- Removable end cover of a robot's wrist, with five keys for the operator.
- Axis z runs from the housing's mouth to this end.
- Housing rim: a plane tilted 26° that crosses the axis at z 96; about Ø100 outside, wall 4. A foam gasket, 1 mm when squeezed, lies on it.
- Three M3 countersunk screws enter through the housing's wall: at ±128° and z 71.5, and at −52° and z 102.7. Pads inside the wall stand at radius 47 and 43, roughly.
- Push-on clip nuts suit panels up to 1.6 thick.
- Key board: Ø50, top face at z 156.6, two 2.2 mm tapping screws at y ±21.5.
- Rubber keys, about Ø9, at the centre and at x ±10, y ±10. They stand on one mat on the board; its lip, about 35 square, runs round all five and seals against the flat underside of the cover, which squeezes it by 1 mm.
- Dust and splashes, IP54; knocks and thumb pressure.
- 400 a year.

The cap is a domed shell with bosses and windows, which suits injection moulding. PC-ABS takes the knocks. The wall is 2.5 mm, and the dome narrows all the way from its rim, so the mould opens along the axis.

No screw shows on the dome. Three tabs, 12 wide and 1.4 thick, hang down inside the housing and carry the clip nuts; the screws draw them out against the pads. Their cross holes are drilled after moulding, which saves three slides in the mould.

A raised crown, sloped by 9°, forms the key panel. Its five windows widen outward for draft and leave about half a millimetre round each key. Two bosses under the crown take the key board's screws, so board and keys come away with the cap.

A shallow channel, 16 mm wide at its foot and 2 mm deep, runs down one side.

The part in FreeCAD (millimetres):

```python
"""Wrist cap."""

import math

import FreeCAD as App
import Part
from FreeCAD import Vector

CAST_WALL = 4
CAP_WALL = 2.5
GASKET = 1
ROWS = [(28, 48, 0), (62, 51.5, 0), (100, 50, -0.5), (127, 45.5, -2), (146, 38, -1), (155, 27, 0), (158, 16, 0)]  # z, radius, lean
SEAM = (96, 26)  # height, slope
CROWN = (33, 168)  # radius, top
SCOOP = (16, 88, 2)  # width, low, depth
SCREWS = (128, -52)
TAB = 1.4
TAB_WIDTH = 12
CROWN_BLEND = 5  # radius between a cap's dome and its crown
COCKPIT_SLOPE = 9  # the wrist's crown is a sloping button panel
CLEAR = {3: 3.4}
BOARD_T = 1.6
KEYS = [(0, 0), (10, 10), (-10, 10), (-10, -10), (10, -10)]
KEY_D = 9
KEY_BOARD_Z = 155
KEY_SCREWS = [(0, 21.5), (0, -21.5)]
UP = Vector(0, 0, 1)


def sin(a):
    return math.sin(math.radians(a))


def cos(a):
    return math.cos(math.radians(a))


def tan(a):
    return math.tan(math.radians(a))


def polar(r, a, z=0):
    return Vector(r * cos(a), r * sin(a), z)


def pod_rings(inset, count=16):
    """Radius, lean and z of circles on the pod's belly and dome, inset from its skin."""
    curve = Part.BSplineCurve()
    curve.interpolate([Vector(r, lean, z) for z, r, lean in ROWS])
    length = curve.length()
    rings = []
    for k in range(count):
        u = curve.parameterAtDistance(length * k / (count - 1), curve.FirstParameter)
        p, t = curve.getD1(u)
        rings.append(p + Vector(-t.z, 0, t.x).normalize() * inset)
    return rings


def on_pod(angle, z):
    """Distance of the skin from the pod's axis."""
    ring = min(pod_rings(0, 200), key=lambda p: abs(p.z - z))
    r, lean = ring.x, ring.y
    return lean * cos(angle) + math.sqrt(r * r - (lean * sin(angle)) ** 2)


def hoops(rings):
    """A smooth body through level circles of (radius, lean, z), with its seam on the -x side."""
    wires = [Part.Wire(Part.makeCircle(p.x, Vector(-p.y, 0, p.z))) for p in rings]
    return Part.makeLoft(wires, True, False, False, 8).rotated(Vector(0, 0, 0), UP, 180)


def bullet(inset=0):
    """Belly and dome of the pod."""
    return hoops(pod_rings(inset))


def sloping_plane(height, slope, above=0):
    """Placement on the axis at this height, rising towards +x, then moved along its normal."""
    rotation = App.Rotation(Vector(0, 1, 0), -slope)
    return App.Placement(Vector(0, 0, height) + rotation.multVec(UP) * above, rotation)


def seam_plane(above=0):
    height, slope = SEAM
    return sloping_plane(height, slope, above)


def beyond(plane, size=700):
    """All that lies on the side to which the plane looks."""
    box = Part.makeBox(size, size, size, Vector(-size / 2, -size / 2, 0))
    return box.transformed(plane.toMatrix())


def cockpit_plane(below=0):
    return sloping_plane(CROWN[1], COCKPIT_SLOPE, -below)


def cap_skin(inset=0):
    """The bullet with the cap's raised crown and its channel."""
    radius, top = CROWN
    width, low, depth = SCOOP
    r = radius - inset

    half, centre = width / 2 + inset, low + width / 2
    foot_y, foot_z = half * cos(4), centre - half * sin(4)
    flare = tan(4) * (top + 20 - centre)
    left, right = Vector(0, -foot_y, foot_z), Vector(0, foot_y, foot_z)
    arc = Part.Arc(left, Vector(0, 0, centre - half), right).toShape()
    sides = Part.makePolygon([right, Vector(0, half + flare, top + 20), Vector(0, -half - flare, top + 20), left])
    channel = Part.Face(Part.Wire([arc] + sides.Edges)).extrude(Vector(-100, 0, 0))
    channel = channel.cut(bullet(inset + depth))

    crown = Part.makeCone(r + 1, r - 4, 40, Vector(0, 0, top - 30))
    crown = crown.cut(beyond(cockpit_plane(inset))).Solids[0]
    panel_edges = [e for e in crown.Edges if e.CenterOfMass.z > top - 5]
    crown = crown.makeFillet(4 - inset, panel_edges).Solids[0]

    return blended(bullet(inset), crown, CROWN_BLEND + inset).cut(channel.cut(crown)).Solids[0]


def blended(barrel, limb, radius):
    """Both bodies in one, with a fillet where their skins meet."""
    whole = barrel.fuse(limb).Solids[0]
    shells = [barrel.Shells[0], limb.Shells[0]]
    edges = []
    for e in whole.Edges:
        spot = Part.Vertex(e.valueAt(e.FirstParameter + 0.4 * (e.LastParameter - e.FirstParameter)))
        if all(spot.distToShape(s)[0] < 0.01 for s in shells):
            edges.append(e)
    return whole.makeFillet(radius, edges)


def cap_screws():
    """Where the three screws of a cap meet the skin, and their way in."""
    def rim(a, r):
        return SEAM[0] + tan(SEAM[1]) * r * cos(a)

    pair, third = SCREWS  # the third holds the high side down
    spots = [(a, rim(a, ROWS[1][1]) - 9) for a in (pair, -pair)]
    spots.append((third, rim(third, ROWS[3][1]) - 7))
    return [(polar(on_pod(a, z), a, z), polar(-1, a)) for a, z in spots]


def tab_face(at):
    """Radius of the outer face of the cap's tab at this screw, just inside the casting's rim."""
    return on_pod(math.degrees(math.atan2(at.y, at.x)), at.z + 13) - CAST_WALL - 0.7


def tab_outline(at, way, rise):
    """The tab's section at this height above its lower end; it widens upwards."""
    grow = rise * tan(0.55)
    middle = Vector(0, 0, at.z - 5 + rise) - way * (tab_face(at) - TAB / 2)
    x = way * (TAB / 2 + grow)
    y = UP.cross(way) * (TAB_WIDTH / 2 + grow)
    return Part.makePolygon([middle - x - y, middle + x - y, middle + x + y, middle - x + y, middle - x - y])


def cap_tabs():
    """They hang from the dome into the casting."""
    room = bullet(CAP_WALL / 2)
    tabs = []
    for at, way in cap_screws():
        tab = Part.makeLoft([tab_outline(at, way, 0), tab_outline(at, way, 100)], True, True)
        tabs.append(tab.common(room))
    return tabs


def key_windows():
    return [Part.makeCone(KEY_D / 2 + 0.2, KEY_D / 2 + 0.6, 16, Vector(x, y, KEY_BOARD_Z + 3)) for x, y in KEYS]


def key_bosses():
    z = KEY_BOARD_Z + BOARD_T
    bosses = []
    for x, y in KEY_SCREWS:
        boss = Part.makeCone(2.4, 2.7, 14, Vector(x, y, z))
        boss = boss.cut(beyond(cockpit_plane(1)))
        bosses.append(boss.cut(Part.makeCone(0.9, 0.8, 7, Vector(x, y, z))))
    return bosses


def cap_core():
    """What the core of the cap's mould fills: the room under the cap and all below its rim."""
    downwards = App.Placement(Vector(0, 0, 0), App.Rotation(Vector(1, 0, 0), 180))
    solid = cap_skin(CAP_WALL).fuse(beyond(seam_plane(GASKET) * downwards))
    for feature in cap_tabs() + key_bosses():
        solid = solid.cut(feature)
    return solid


def cap_outside():
    solid = cap_skin()
    for window in key_windows():
        solid = solid.cut(window)
    return solid


def cap_holes():
    above = 0.3  # the tab's face leans out round the mouth
    return [
        Part.makeCylinder(CLEAR[3] / 2, above + TAB + 0.5, Vector(0, 0, at.z) - way * (tab_face(at) + above), way)
        for at, way in cap_screws()
    ]


part = cap_outside().cut(cap_core())
for hole in cap_holes():
    part = part.cut(hole)

result = part
Part.show(result)
```
